Behind the front opening of a white PP cabinet, something must carry a flush service cover. The wall is 10 mm thick and its opening 735 x 139 with corners of 3; the cover is 734 x 138 x 8. From the opening's middle, the cover's eight M3 screws lie at x ±123 and ±360, z ±62.5, and they are undone at every service. A fitter reaches through with an arm to motors at x = 0 and ±255. On the rear side sit a cover switch, 25 wide and 42 high, at x = -363.5, with two M4 screws 22 apart, and six M4 cable saddles at z = 75.5, x = -330, -195, -55, 45, 110 and 195. The cabinet is wiped with alcohol and water. We build 40 machines a year.

PP, because the frame is welded to a PP wall; it is routed from 10 mm sheet in one piece. A spigot 2 high enters the opening with 0.2 play a side and centres the frame for welding. It also leaves 8 of the wall's thickness, so the cover lies flush.

Behind the wall the flange is 8 thick and laps it by 14.5 all round. That gives the weld its land and the saddles their threads.

The window is 704 x 108, which leaves a ledge of 15 under the cover's edge for the screws. Over three widths of 190 it opens to 124 high, to let an arm in. These places lie between the screws, so no screw loses its ledge.

The cover's screws go into brass inserts in 4 mm holes, since M3 threads cut in PP would wear with each service. Switch and saddles are seldom moved and hold in M4 threads cut through the sheet.

CAD program (CadQuery, mm):

```python
"""Cover frame."""

import cadquery as cq

SIDES = (-1, 1)


def row(count, pitch, middle=0):
    return [middle + (k - (count - 1) / 2) * pitch for k in range(count)]


WALL = 10
REBATE, GROOVE_PLAY = 2, 0.4  # the sheets are let into each other before they are welded
SEAM = 0.5  # round each flush cover
CORNER_R = 2.5  # the cover's corners; the opening's are larger by the seam
DECK_L = 734
FRONT_COVER_H = 138
FRONT_OPENING = (DECK_L + 2 * SEAM, FRONT_COVER_H + 2 * SEAM, CORNER_R + SEAM)
FRAME_LAP = 15
FRONT_COVER_BOLTS = [(s * x, z) for s in SIDES for x in (123, 360) for z in row(2, 125)]
ARM_WAY, ARM_WAY_XS = (190, 124), row(3, 238)  # between the screws, the opening lets an arm in to each lift's motor
INSERT_D = 4
INTERLOCK_HOLES = row(2, 22)
FRONT_SWITCH = [(3.5 - DECK_L / 2, z) for z in INTERLOCK_HOLES]
HOOD_TIES = [(x, FRONT_COVER_H / 2 + 6.5) for x in (-330, -195, -55, 45, 110, 195)]
THREAD_D = 4  # switch and tie screws, tapped right through


def rounded_plate(length, height, r, thickness):
    """An upright plate with rounded corners, from y = 0 to its thickness."""
    return cq.Workplane("XZ").rect(length, height).extrude(-thickness).edges("|Y").fillet(r)


def bore(points, d):
    return cq.Workplane("XZ").pushPoints(points).circle(d / 2).extrude(-WALL)


frame = rounded_plate(
    FRONT_OPENING[0] - GROOVE_PLAY, FRONT_OPENING[1] - GROOVE_PLAY, FRONT_OPENING[2], REBATE
).union(
    rounded_plate(DECK_L + 2 * FRAME_LAP, FRONT_COVER_H + 2 * FRAME_LAP, 5, WALL - REBATE)
    .translate((0, REBATE, 0))
)

frame = frame.cut(rounded_plate(DECK_L - 2 * FRAME_LAP, FRONT_COVER_H - 2 * FRAME_LAP, 5, WALL))
for x in ARM_WAY_XS:
    frame = frame.cut(rounded_plate(*ARM_WAY, 5, WALL).translate((x, 0, 0)))

frame = frame.cut(bore(FRONT_COVER_BOLTS, INSERT_D))
frame = frame.cut(bore(FRONT_SWITCH + HOOD_TIES, THREAD_D))

result = frame
```
